A small gantry mill needs a piece that carries the right end of its beam outwards and backwards from the top of the right leg. Take the top front corner of the leg's outer face as datum, with x outwards, y to the rear and z up. The leg's face is 89 mm long, with M6 threads at y 14 and 79 and places for 5 x 12 mm dowels at y 26 and 69, all at z -9.5. The beam's upright, 16 mm thick, stands at z 0 on x 3 to 19, y 27 to 117; from below it has M6 threads at x 11, y 43 and 101, and a 5 mm pin hole, 9.5 mm deep, at y 61. The beam's two guide shafts are clamped in this upright and in the left one, which has a pin of its own. Beam, carriage and head together weigh at most 95 N, and cutting adds 20 N sideways. The joint must come apart and return to the same position. 100 a year.

Leg and upright meet this block on faces at right angles, so it is a plain bar, 19 x 19 x 117 mm, milled from 6061-T6, tumbled and anodised. Its length reaches the back of the upright, 28 mm behind the leg.

The M6 heads decide the section. Their 11 mm counterbores, 6.5 mm deep, leave 4 mm above and below in the outer face, and 2.5 mm beside the upright's screws. Strength is no issue: if the whole 95 N stood on the rear edge, stress at the rear screw would stay below 4 N/mm².

The leg's screws enter from outside and the upright's from below. Two blind 5 mm holes hold the dowels that set the block on the leg. A 5 mm hole right through takes a 28 mm pin, driven from below into the upright. One pin is enough here, since the shafts and the left upright's pin keep the upright from turning about it. The two directions of holes are staggered along the bar, so none meet.

The part in build123d (millimetres):

```python
"""Right step block."""

from functools import cache
from build123d import *

PLATE, SHEET = 16, 3
FOOT_H = 6
END_H = 102
BAY_Z = FOOT_H + SHEET
TABLE_Z = BAY_Z + END_H
TOP_Z = TABLE_Z + PLATE
LEG_X = 156
LEG_Y = 189
STEP_H, STEP_RIGHT, STEP_LEFT, STEP_END_Y = 19, 19, 32, 306
CLIP_Y = 242.5
CLIP_Z = 122
CLIP_T = 1.2
LEG_OUT = LEG_X + PLATE / 2
RIGHT_X, LEFT_X = LEG_OUT + STEP_RIGHT, -LEG_OUT - STEP_LEFT
UPRIGHT_XS = (RIGHT_X - PLATE / 2, LEFT_X + PLATE / 2)
DRILL_POINT = 0.3
DOWEL_D = 5
PITCH = {3: 0.5, 4: 0.7, 5: 0.8, 6: 1}
CLEARANCE = {3: 3.4, 4: 4.5, 5: 5.5, 6: 6.6}
COUNTERBORE = {3: 6, 4: 7.5, 5: 9.5, 6: 11}
CAP = "ISO4762"
BUTTON = "ISO7380"
SUNK = "ISO10642"
SUNK_HEAD = 2.24
DOWN = (0, 0, -1)
RIGHT = (1, 0, 0)
LEFT = (-1, 0, 0)


def facing(way, *points):
    """Places at these points whose z axis points that way."""
    return [Plane(origin=p, z_dir=way).location for p in points]


HERE = Location()
RIGHT_STEP = Pos(LEG_OUT, LEG_Y, TOP_Z)
CLIP = Plane(origin=(LEFT_X, CLIP_Y, CLIP_Z), x_dir=DOWN, z_dir=LEFT).location


def at(place, spots):
    """These spots of the machine, as the piece that stands at place sees them."""
    return Locations(*(place.inverse() * spot for spot in spots))


def spun(profile):
    """The solid of an outline of (radius, z) about the z axis."""
    corners = [p for p, before in zip(profile, [None, *profile]) if p != before]
    return Solid.revolve(Face(Wire.make_polygon([(r, 0, z) for r, z in corners])), 360, Axis.Z)


def hole(*profile):
    """A round hole down from z = 0 at each current location, by (diameter, depth) along its wall."""
    add(spun([(0, -profile[0][1]), *((d / 2, -depth) for d, depth in profile), (0, -profile[-1][1])]), mode=Mode.SUBTRACT)


def plain(d, depth):
    hole((d, 0), (d, depth))


def tapped(size, reach):
    """A blind thread for a screw that goes in by reach."""
    thread, core = reach + 2 * PITCH[size], size - PITCH[size]
    hole((size, 0), (size, thread), (core, thread), (core, thread + 2 * PITCH[size]), (0, thread + 2 * PITCH[size] + DRILL_POINT * core))


def reamed(d, depth):
    """A blind dowel hole."""
    hole((d, 0), (d, depth), (d - 0.2, depth), (d - 0.2, depth + 1), (0, depth + 1 + DRILL_POINT * (d - 0.2)))


def slab(x0, x1, y0, y1, z0, z1, mode=Mode.ADD):
    with Locations((x0, y0, z0)):
        Box(x1 - x0, y1 - y0, z1 - z0, align=Align.MIN, mode=mode)


def turned(*profile):
    """A round piece from its outline of (diameter, z)."""
    with BuildSketch(Plane.XZ) as half:
        Polygon(*((d / 2, z) for d, z in profile), align=None)
    revolve(half.sketch, Axis.Z)


def hexagon(flats, z0, z1, mode=Mode.ADD):
    with BuildSketch(Plane.XY.offset(z0)) as outline:
        RegularPolygon(flats / 2, 6, major_radius=False)
    extrude(outline.sketch, z1 - z0, mode=mode)


@cache
def make_screw(kind, d, length):
    tip = 0.6 * PITCH[d]
    shank = [(0, -length), (d - 2 * tip, -length), (d, tip - length)]
    with BuildPart() as screw:
        if kind == CAP:
            head, top, key = {3: 5.5, 4: 7, 5: 8.5, 6: 10}[d], d, {3: 2.5, 4: 3, 5: 4, 6: 5}[d]
            turned(*shank, (d, 0), (head, 0), (head, 0.9 * d), (head - 0.2 * d, top), (0, top))
        elif kind == BUTTON:
            head, top, key = 1.9 * d, 0.55 * d, {3: 2, 4: 2.5}[d]
            with BuildSketch(Plane.XZ):
                with BuildLine():
                    Polyline((0.4 * d, top), (0, top), *((w / 2, z) for w, z in shank), (d / 2, 0), (head / 2, 0), (head / 2, 0.08 * d))
                    RadiusArc((head / 2, 0.08 * d), (0.4 * d, top), -1.1 * d)
                make_face()
            revolve(axis=Axis.Z)
        elif kind == SUNK:
            top, key = 0, {3: 2, 4: 2.5}[d]
            turned(*shank, (d, (1 - SUNK_HEAD) * d / 2), (SUNK_HEAD * d, 0), (0, 0))
        else:
            top, key = 0, d / 2
            turned(*shank, (d, 0), (0, 0))
        hexagon(key, top - 0.4 * d, top, Mode.SUBTRACT)
    return screw.part


class Screws:
    """A pattern of screws. spots lie on the face that they enter; grip is the thickness passed, sink the counterbore's depth."""

    def __init__(self, kind, size, length, grip, spots, sink=0, frames=(HERE,)):
        self.kind, self.size, self.length, self.grip, self.sink, self.own = kind, size, length, grip, sink, spots
        self.spots = [frame * spot for frame in frames for spot in spots]
        self.reach = length + sink - grip
        self.bought = f"{kind} M{size}x{length}"

    def seen(self, place, down=0):
        """The spots for the piece that stands at place; without a place, for a piece in the pattern's own frame."""
        return at(place or HERE, [spot * Pos(0, 0, -down) for spot in (self.spots if place else self.own)])

    def clear(self, place=None):
        d, head = CLEARANCE[self.size], SUNK_HEAD * self.size
        with self.seen(place):
            if self.kind == SUNK:
                hole((head, 0), (d, (head - d) / 2), (d, self.grip))
            elif self.sink:
                hole((COUNTERBORE[self.size], 0), (COUNTERBORE[self.size], self.sink), (d, self.sink), (d, self.grip))
            else:
                plain(d, self.grip)

    def tap(self, place=None, through=0):
        with self.seen(place, self.grip):
            plain(self.size, through) if through else tapped(self.size, self.reach)

    def threads(self, place=None):
        """The tapped holes of a bought unit."""
        spots = [(place or HERE).inverse() * spot for spot in (self.spots if place else self.own)]
        return [thread(spot, self.size, PITCH[self.size], -self.grip, -self.grip - self.reach - 1.5) for spot in spots]

    def copies(self):
        return [spot * Pos(0, 0, -self.sink) * make_screw(self.kind, self.size, self.length) for spot in self.spots]


def point(place, x=0, y=0, z=0):
    return [round(v, 3) for v in (place * Pos(x, y, z)).position]


def thread(place, d, pitch, z0, z1, male=False):
    return {"male": male, "d": d, "pitch": pitch, "from": point(place, z=z0), "to": point(place, z=z1)}


STEP_YS = (203, 268)
UPRIGHT_SCREW_YS = (232, 290)
STEP_Z = TOP_Z - STEP_H
RIGHT_STEP_SCREWS = Screws(CAP, 6, 25, STEP_RIGHT, facing(RIGHT, *((RIGHT_X, y, TOP_Z - STEP_H / 2) for y in STEP_YS)), 6.5)
UPRIGHT_SCREWS = Screws(CAP, 6, 25, STEP_H, facing(DOWN, *((x, y, STEP_Z) for x in UPRIGHT_XS for y in UPRIGHT_SCREW_YS)), 6.5)
CLIP_SCREW = Screws(BUTTON, 3, 8, 2 * CLIP_T, [CLIP * Pos(0, 0, 2 * CLIP_T)])
DOWEL_L = 12
STEP_DOWELS = [spot for way, x in ((LEFT, LEG_OUT), (RIGHT, -LEG_OUT)) for spot in facing(way, *((x, y, TOP_Z - STEP_H / 2) for y in (215, 258)))]
UPRIGHT_DOWELS = [Pos(x, 250, TOP_Z) for x in UPRIGHT_XS]


def dowel_holes(place, dowels, upper, depth=DOWEL_L / 2):
    with at(place, [spot * Rot(180 * upper, 0, 0) for spot in dowels]):
        reamed(DOWEL_D, depth + 0.5 * upper)


place = RIGHT_STEP
width = STEP_RIGHT
screws = RIGHT_STEP_SCREWS

with BuildPart() as block:
    slab(0, width, 0, STEP_END_Y - LEG_Y, -STEP_H, 0)
    screws.clear(place)
    UPRIGHT_SCREWS.clear(place)
    CLIP_SCREW.tap(place)
    dowel_holes(place, STEP_DOWELS, False)
    with at(place, UPRIGHT_DOWELS):
        plain(DOWEL_D, STEP_H)

result = block.part
```
